This post stands in both rear corners of a welded switchboard frame, 2,198 mm high and 998 mm deep; each board has two frames. Heights are from the floor.

- Cross rails butt on its inward face, 27 mm in from the section's outside. Depth rails butt on its front face, 50 mm ahead of the frame's rear. The end sheet fills the outermost 2 mm.
- The rear cover is screwed to its rear face at 120, 740, 1,360 and 1,980 mm. Bar supports and a trough are screwed to its front face at 740, 1,360, 1,900 and 1,980 mm. All these screws sit 14 mm from the section's outside.
- The inward face needs places for ST6.3 screws every 20 mm, from 100 to 2,100 mm.
- A lifting eye pulls at its top. With the hoist's 1,200 kg on four eyes, that is 1,200 × 9.81 / 4 = 2.9 kN.

Indoor use. We need 800 a year.

Three faces of this post take screws and the fourth meets the end sheet, so it is a channel, open toward that sheet. It is laser-cut and folded from 2 mm DC01 steel, then powder-coated with the welded frame. At 800 a year, folding needs no dies of its own.

The web is 50 mm wide and the legs 25 mm, which fills the depth between the rails' plane and the end sheet. Along the web run 101 holes of 5 mm at 20 mm pitch, for ST6.3 screws.

Each leg has 5 mm holes at all five heights, though neither face uses every one. That makes the post symmetrical, so one part serves the left and the right corner.

At those heights web and legs are all drilled, and about 156 mm² of steel is left. The lift gives 2,900 / 156 = 19 N/mm² in direct pull, which leaves room for the bending from an eye that sits off the section's centre.

The part in build123d (millimetres):

```python
"""Corner upright, lying along x, which is the height from the floor. The web's outer face is z = 0 and the legs point to -z."""

from build123d import *

Z = Vector(0, 0, 1)
HEIGHT = 2200
SHEET = 2
LONG_BEND_R = 2.5  # inside radius, air-bent on a die of 16
GRID, GRID_HOLE, GRID_FIRST, GRID_LAST = 20, 5, 100, 2100
POST_WEB, POST_LEG = 50, 25
FRAME_H = HEIGHT - SHEET
LEG_HOLE = 13
COVER_ZS = (120, 740, 1360, 1980)
WALL_ZS = (*COVER_ZS[:3], 1900)
RAIL_HOLE = 9
KEEPER_Y, KEEPER_W = 10, 7  # for lock slots, which this post doesn't have


def block(x0, y0, z0, x1, y1, z1, mode=Mode.ADD):
    """A box between two corners."""
    with Locations(((x0 + x1) / 2, (y0 + y1) / 2, (z0 + z1) / 2)):
        Box(abs(x1 - x0), abs(y1 - y0), abs(z1 - z0), mode=mode)


def patches(boxes, radius=0, z=0):
    """A sketch of rectangles, each given by two corners."""
    with BuildSketch(Plane.XY.offset(z)) as sketch:
        for x0, y0, x1, y1 in boxes:
            with Locations(((x0 + x1) / 2, (y0 + y1) / 2)):
                RectangleRounded(x1 - x0, y1 - y0, radius) if radius else Rectangle(x1 - x0, y1 - y0)
    return sketch.sketch


def windows(boxes, radius=0, depth=30):
    extrude(patches(boxes, radius, -depth), 2 * depth, mode=Mode.SUBTRACT)


def drill(diameter, points, plane=Plane.XY, depth=30):
    """Holes that reach depth to both sides of a plane."""
    with Locations(plane), Locations(*points):
        Cylinder(diameter / 2, 2 * depth, mode=Mode.SUBTRACT)


def flange(start, end, height, t, outer):
    """A square bend of that outer radius with its leg, on the edge from start to end of a flat that lies to its left."""
    run = Vector(end) - Vector(start)
    with BuildSketch(Plane(start, run.cross(Z), run)) as section:
        with Locations((0, outer)):
            Circle(outer)
            Circle(outer - t, mode=Mode.SUBTRACT)
        Rectangle(outer, outer, align=Align.MIN, mode=Mode.INTERSECT)
        with Locations((outer - t, outer)):
            Rectangle(t, height - outer, align=Align.MIN)
    extrude(section.sketch, run.length)


def pan(x0, y0, x1, y1, t, left=0, right=0, low=0, high=0, radius=None):
    """A sheet of these outside sizes, with a flange of the given height on each named edge; the inside radius is t unless given."""
    outer = (radius or t) + t
    x0, y0, x1, y1 = x0 + outer * bool(left), y0 + outer * bool(low), x1 - outer * bool(right), y1 - outer * bool(high)
    block(x0, y0, -t, x1, y1, 0)
    corners = [(x0, y0), (x1, y0), (x1, y1), (x0, y1), (x0, y0)]
    for start, end, height in zip(corners, corners[1:], (low, right, high, left)):
        if height:
            flange(start, end, height, t, outer)


z0 = 0
z1 = FRAME_H
leg_holes = ()
keepers = ()
earthed = False

grid = [z for z in range(GRID_FIRST, GRID_LAST + 1, GRID)]
with BuildPart() as part:
    pan(z0, -POST_WEB / 2, z1, POST_WEB / 2, SHEET, low=POST_LEG, high=POST_LEG, radius=LONG_BEND_R)
    drill(GRID_HOLE, [(z, 0) for z in grid])
    if keepers:
        edge = KEEPER_Y - POST_WEB / 2
        windows([(z - 14, edge, z + 38, edge + KEEPER_W) for z in keepers], 1)
        drill(RAIL_HOLE, [(COVER_ZS[0], -LEG_HOLE)], Plane.XZ.offset(-POST_WEB / 2), 2 * SHEET)
    elif earthed:
        drill(RAIL_HOLE, [(COVER_ZS[0], -LEG_HOLE)], Plane.XZ)
    else:
        drill(GRID_HOLE, [(z, -LEG_HOLE) for z in sorted({*COVER_ZS, *WALL_ZS, *leg_holes})], Plane.XZ)

result = part.part
```
